- Stops mist from leaking between an upright pipe and the nozzle over it, down into a housing with electronics.
- Datum: top face of the housing's panel, on the pipe's axis.
- Pipe: 50 mm outside, smooth, ending 10 mm above the panel. It may stand 0.5 mm off centre.
- Panel: a 51.5 mm hole round the pipe.
- Nozzle: stands on the panel and is clamped down. In its foot is a recess 64 mm across and 1.2 mm deep, whose roof is a ring from 58.4 mm outward.
- For service the panel is lifted off with the nozzle still clamped to it and the seal between them, and pushed back over the pipe.
- Pressure: 200 Pa. Wet with disinfectant.
- 300 a year.

At 200 Pa a light touch is enough, but the seal must follow a pipe that stands off centre and survive being pushed on again. A flat silicone washer does both: clamped at its rim, free at its bore.

It is 1.5 mm thick in a recess of 1.2 mm, so the nozzle squeezes its rim by 20 % and holds it without glue. The outside is 63.4 mm, 0.3 mm clear all round, which leaves room to spread.

The bore is 48.8 mm. On the 50 mm pipe it stretches by 2.5 %, which keeps contact all round when the pipe is 0.5 mm off. Nearly 5 mm of free width inside the clamped ring lets the lip move.

Silicone stands the disinfectant and stays soft. The washer is cut from sheet with a steel-rule die.

The part in CadQuery (millimetres):

```python
"""Duct seal."""

import cadquery as cq

NOZZLE_D = 64
WIPER_T = 1.5
WIPER_BORE = 48.8

bore = WIPER_BORE
outside = NOZZLE_D - 0.6
length = WIPER_T

result = cq.Workplane("XY").circle(outside / 2).circle(bore / 2).extrude(length)
```
